Two of these, bolted round a joint, hold two links of a robot arm together. Please make both halves the same piece; we need 24,000 a year.

Measure from the connection's middle plane and axis. Two toothed flanges meet there, each 125 mm across. Each has a 2.8 mm land from the middle plane, then a flank that slopes away at 30° to a neck 118 mm across. Beyond the necks, the links' shoulders stand 14 mm apart. A foam ring, 1.5 mm thick before it is squeezed, lies between the clamp and each shoulder. A rubber band covers the clamp, so nothing may stand outside a diameter of 148 mm.

The clamp must draw the flanges together axially and hold a bending moment of 330 N m, or 690 N m in an emergency stop. It must open with one hex key from outside, for service on site.

A wedge turns a small screw force into a large axial one. The groove has the flanges' 30° flanks and stays 0.6 mm clear of their rims, so only the flanks bear.

Each pair is turned as one ring of 7075, 148 mm outside and 12 mm wide, then cut with a 2.5 mm gap so that the halves can close. Each half has one counterbored hole and one M5 thread, both 68.5 mm from the axis. Turned by half a circle, it is its own partner.

At 4 N m each screw pulls 4 / (0.2 × 0.005) = 4 kN. Round the ring that squeezes the flanges with about 16 kN, less what friction along the ring takes. 330 N m asks 2 × 330 / 0.059 = 11 kN; a stop's 23 kN may part the flanges, which must be tested. A second, smaller bore beside each head's seat removes the feather edge on its outer side.

The model, in build123d:

```python
"""Large clamp half."""

import functools
import math
from dataclasses import dataclass
from build123d import *

THREADS = {2: (0.4, 2.2, 3.8, 1.5), 2.5: (0.45, 2.7, 4.5, 2), 3: (0.5, 3.4, 5.5, 2.5), 4: (0.7, 4.5, 7, 3), 5: (0.8, 5.5, 8.5, 4), 6: (1, 6.6, 10, 5), 8: (1.25, 8.5, 13, 6)}
FLANK = 30
FLANGE_LAND = 2.8
FLANGE_IN = 13
NECK_IN = 16.5
CLAMP_WIDTH, CLAMP_GAP, CLAMP_SCREW_IN, CLAMP_SEAT = 12, 2.5, 7, 7
CLAMP_COUNTERBORES = ((0, 9), (3, 6))  # outside the screw, diameter; the screws take 4 N m, which gives 100 MPa beside their heads
FLAT_RING = 1.5
BEARING_SECTION = 6
SHIELD_DEPTH = 7
STAR_THICKNESS = 2
PIN_COLLAR = 2.5
BOARD = 1.6
PLATE = 1.5
LOWER_POST = 15
INNER_POSTS = (32, 180, 320)
SINK_IN = 14
SPRING_CONE = 0.35
LINING = 0.5
DRIVE_WASHER = 1
CLUTCH_SHIM = 0.3
CHIP = 0.9
AIR_GAP = 0.4
DISC_R = 15
CODE_RING = 4.2
CODE_SHIM = 0.5
GRIP_FLANGE_R = 6


@dataclass(frozen=True)
class Size:
    """A joint module. Its origin is where the port's axis meets the joint's; the port looks along +x, the lid along +z."""

    name: str
    r: float  # barrel
    out: float  # to the output's band
    port: float  # to the port's band
    band: float
    blend: float
    rim: float  # middle of the sloping rim
    slope: float
    top: float  # of the lid
    crown: float  # its lean, as a share of the rim's
    posts: tuple  # angles of the lid's screws
    post_r: float
    clamped: bool
    wall: float
    stock: float  # machining allowance
    mouth: float  # radius of the wear ring's seat
    gear: tuple  # size, outer radius, length, pitch radius, circular spline's radius and width
    bolts: tuple  # thread, count, radius and length on the housing, radius and length on the output
    motor: tuple  # radius, stack, end winding, gap radius, rotor bore radius, bare rim
    shaft: tuple  # radii: bearing seats, ends, bore
    press: float  # of the wave generator, on the radius: twice the IT6 of shaft and bore
    slip_spring: tuple  # thickness, free height, newtons
    shim_r: float  # DIN 988
    pin_r: float
    key_depth: float  # of the lid's pockets in the wall
    post_lengths: tuple  # board to plate; plate to lid on its high and its low side

    face = property(lambda s: -s.out)
    middle = property(lambda s: s.face - s.band / 2)
    spline = property(lambda s: s.face + (6 if s.clamped else 4))
    web = property(lambda s: s.face - (1.5 if s.clamped else 3))
    hub = property(lambda s: s.web - 5.5)
    seat = property(lambda s: s.spline + s.gear[2])
    floor = property(lambda s: s.seat + s.bolts[0] + (4 if s.clamped else 3))
    stack = property(lambda s: s.seat + SHIELD_DEPTH + 1 + s.motor[2])
    bulkhead = property(lambda s: s.stack + s.motor[1] + s.motor[2] + 2)
    deck = property(lambda s: s.bulkhead + 10)
    star = property(lambda s: s.deck + PIN_COLLAR + 1)
    linings = property(lambda s: (s.star - LINING, s.star + STAR_THICKNESS))
    washers = property(lambda s: (s.linings[0] - DRIVE_WASHER, s.linings[1] + LINING))
    spring_seat = property(lambda s: s.washers[0] - s.slip_spring[0] - SPRING_CONE)
    flats = property(lambda s: s.washers[0] - SPRING_CONE)
    board = property(lambda s: s.deck + LOWER_POST)
    code_ring = property(lambda s: s.board - CHIP - AIR_GAP - CODE_RING)
    code_shim = property(lambda s: s.code_ring - CODE_SHIM)
    plate = property(lambda s: s.board + BOARD + s.post_lengths[0])
    clip = property(lambda s: s.washers[1] + DRIVE_WASHER + CLUTCH_SHIM)
    bearing_r = property(lambda s: s.shaft[0] + BEARING_SECTION)
    shield_r = property(lambda s: s.bolts[2] - s.bolts[0])
    pilot_r = property(lambda s: s.motor[0] + 0.7)
    lead_r = property(lambda s: s.motor[0] - 5.5)
    lead_angle = property(lambda s: 228 if s.clamped else 240)
    inner_posts = property(lambda s: INNER_POSTS if s.clamped else ())  # just outside the star: 50 N on a terminal moves the encoder's chip by 0.05
    inner_post_r = property(lambda s: s.pin_r + 3)
    sink_y = property(lambda s: SINK_IN - s.board_r)
    board_r = property(lambda s: s.post_r + 4)
    code_ring_r = property(lambda s: max(DISC_R, s.shaft[1] + 2))
    notch_r = property(lambda s: s.board_r - GRIP_FLANGE_R)
    rise = property(lambda s: math.tan(math.radians(s.slope)))

    def lid_post(self, angle):
        return self.post_lengths[2 if 90 < angle < 270 else 1]

    def lid_boss(self, angle):
        return self.plate + PLATE + self.lid_post(angle)


LARGE = Size("Large", r=75.5, out=81, port=81, band=14, blend=9, rim=60, slope=16, top=98, crown=0.3, posts=(32, 148, 212, 328), post_r=64, clamped=True, wall=5, stock=1.5, mouth=71,
             gear=(32, 71, 42, 40.6, 55, 16), bolts=(5, 12, 66, 35, 50, 16), motor=(50, 23, 5.5, 37, 25.5, 2.2), shaft=(20, 17.5, 15),
             press=0.032, slip_spring=(0.8, 1.7, 340), shim_r=22.5, pin_r=36, key_depth=1.7, post_lengths=(25, 15, 5))


def draft(depth, degrees=1):
    return abs(depth) * math.tan(math.radians(degrees))


def section(corners):
    """A half section through corners (r, z); a third number rounds the corner, or chamfers it if it is negative."""
    with BuildSketch(Plane.XZ) as half:
        with BuildLine():
            Polyline([tuple(c[:2]) for c in corners], close=True)
        make_face()
        for r, z, size in (c for c in corners if len(c) > 2):
            corner = half.vertices().sort_by_distance((r, z, 0))[0]
            fillet(corner, size) if size > 0 else chamfer(corner, -size)
    return half.sketch


def turned(corners):
    with BuildPart() as body:
        revolve(section(corners), Axis.Z)
    return body.part


def hole(at, along, d, depth, **more):
    return dict(at=tuple(at), along=tuple(along), d=d, depth=depth, **more)


def tapped(at, along, thread, length, pitch=None):
    fine = {"pitch": pitch} if pitch else {}
    pitch = pitch or THREADS[thread][0]
    return hole(at, along, thread - pitch, length + 2 * pitch, tap=thread, tap_depth=length, **fine)


def drills(holes):
    """What a list of holes takes away: drill, point, thread and countersink."""
    cutters = []
    for h in holes:
        r, depth = h.get("ream", h["d"]) / 2, h["depth"]
        mouth = [(r, 0)]
        if "tap" in h:
            mouth = [(h["tap"] / 2, 0), (h["tap"] / 2, h["tap_depth"]), (r, h["tap_depth"])]
        elif "countersink" in h:
            mouth = [(h["countersink"] / 2, 0), (r, h["countersink"] / 2 - r)]
        point = 0 if h.get("angle") == 180 else 0.6 * r
        cutters.append(Plane(h["at"], z_dir=h["along"]).location * drill_shape(((0, 0), *mouth, (r, depth), (0, depth + point))))
    return cutters


drill_shape = functools.cache(turned)


def clamp_profile(s):
    bore, root, side = s.r - NECK_IN + 0.8, s.r - FLANGE_IN + 0.6, CLAMP_WIDTH / 2
    flank = lambda r: FLANGE_LAND + draft(1, FLANK) * (s.r - FLANGE_IN - r)
    return [(bore, -side), (s.r - FLAT_RING, -side, -0.3), (s.r - FLAT_RING, side, -0.3), (bore, side), (bore, flank(bore)), (root, flank(root)), (root, -flank(root)), (bore, -flank(bore))]


def clamp_holes(s):
    x = s.r - CLAMP_SCREW_IN
    return [hole((x, CLAMP_GAP / 2, 0), (0, 1, 0), THREADS[5][1], CLAMP_SEAT), tapped((-x, CLAMP_GAP / 2, 0), (0, 1, 0), 5, 11)]


def clamp_counterbores(s):
    """The head's seat, and a second bore that takes the feather edge off its outer side."""
    x = s.r - CLAMP_SCREW_IN
    mouth = math.ceil(math.sqrt(s.r**2 - (x - CLAMP_COUNTERBORES[0][1] / 2) ** 2))
    return [hole((x + out, mouth, 0), (0, -1, 0), d, mouth - CLAMP_SEAT, angle=180) for out, d in CLAMP_COUNTERBORES]


s = LARGE

with BuildPart() as half:
    revolve(section(clamp_profile(s)), Axis.Z)
    split(bisect_by=Plane((0, CLAMP_GAP / 2, 0), z_dir=(0, 1, 0)))
    add(drills(clamp_counterbores(s) + clamp_holes(s)), mode=Mode.SUBTRACT)

result = half.part
```
